- Fastens a speedometer cable to its gauge, by fingers alone, often in gloves and behind a headlamp.
- Distances run from the rear face of the cable ferrule's flange, toward the gauge.
- Ferrule: tube of 8.2 mm behind the flange; flange 10.4 mm across, front face at 4.3 mm. The nut pulls on its rear face.
- Gauge: M12 x 1 male neck, whose flat end meets the flange's front face. At least 4 turns must engage.
- A crimp with 8.8 mm corners begins 10.5 mm behind the flange. Between crimp and flange the nut must turn freely and slide back until the flange is bare.
- It goes over the tube before the crimp is made.
- Rain and salt. 40,000 a year.

A finger grip all round and a small internal step suit a die casting, so I cast it in zinc and then drill and tap it.

The rear wall is 1.2 mm thick with an 8.4 mm hole. That passes the 8.2 mm tube but neither the flange nor the crimp's corners, so the nut cannot be lost. The nut is 10 mm long and reaches 8.8 mm past the flange's rear face; less the flange's 4.3 mm, that leaves 4.5 turns on the neck. It slides back 9.3 mm and bares the flange.

The M12 x 1 thread is 7.3 mm deep. A bottoming tap with a two-pitch lead leaves 5.3 mm of full thread, more than the neck uses, and there is 1.5 mm of room beneath it.

Outside it is 14.5 mm at the mouth and tapers 1.5 degrees to the rear. Twenty flutes, 0.3 mm deep, follow the same taper, so they draw from the die.

The model, in OpenSCAD:

```openscad
/*
Coupling nut.

z = 0 is the nut's rear face, and z runs toward the gauge.
With the nut tight, the rear face of the ferrule's flange lies at z = 1.2.
*/

$fn = 96;
eps = 0.01;

DRAFT = 1.5;

NUT_D = 14.5;
NUT_LENGTH = 10;
NUT_ROUND = 1;
NUT_WALL = 1.2;
NUT_HOLE = 8.4;
FLUTES = 20;
FLUTE_D = 1.6;
FLUTE_DEPTH = 0.3;

// M12 x 1, for the gauge's neck, which meets the ferrule after 4.5 turns
THREAD_D = 12;
THREAD_PITCH = 1;
THREAD_LENGTH = 7.3;

function slope(height) = height * tan(DRAFT);

// The fluted outside, drafted from the open end.
module nut_body() {
    rear_r = NUT_D / 2 - slope(NUT_LENGTH);
    round_x = rear_r + slope(NUT_ROUND) - NUT_ROUND / cos(DRAFT);
    steps = 24;

    difference() {
        rotate_extrude()
            polygon(concat(
                [[0, 0]],
                [for (i = [0 : steps])
                    let (a = -90 + i * (90 - DRAFT) / steps)
                    [round_x + NUT_ROUND * cos(a), NUT_ROUND + NUT_ROUND * sin(a)]],
                [[NUT_D / 2, NUT_LENGTH], [0, NUT_LENGTH]]
            ));

        for (i = [0 : FLUTES - 1])
            rotate([0, 0, (i + 0.5) * 360 / FLUTES])
                translate([rear_r + FLUTE_D / 2 - FLUTE_DEPTH, 0, 0])
                    rotate([0, DRAFT, 0])
                        cylinder(h = 3 * NUT_LENGTH, d = FLUTE_D, center = true);
    }
}

difference() {
    nut_body();

    translate([0, 0, NUT_LENGTH - THREAD_LENGTH])
        cylinder(h = THREAD_LENGTH + eps, d = THREAD_D);

    translate([0, 0, NUT_WALL])
        cylinder(h = NUT_LENGTH - NUT_WALL + eps, d = THREAD_D - THREAD_PITCH);

    translate([0, 0, -eps])
        cylinder(h = NUT_LENGTH + 2 * eps, d = NUT_HOLE);
}
```
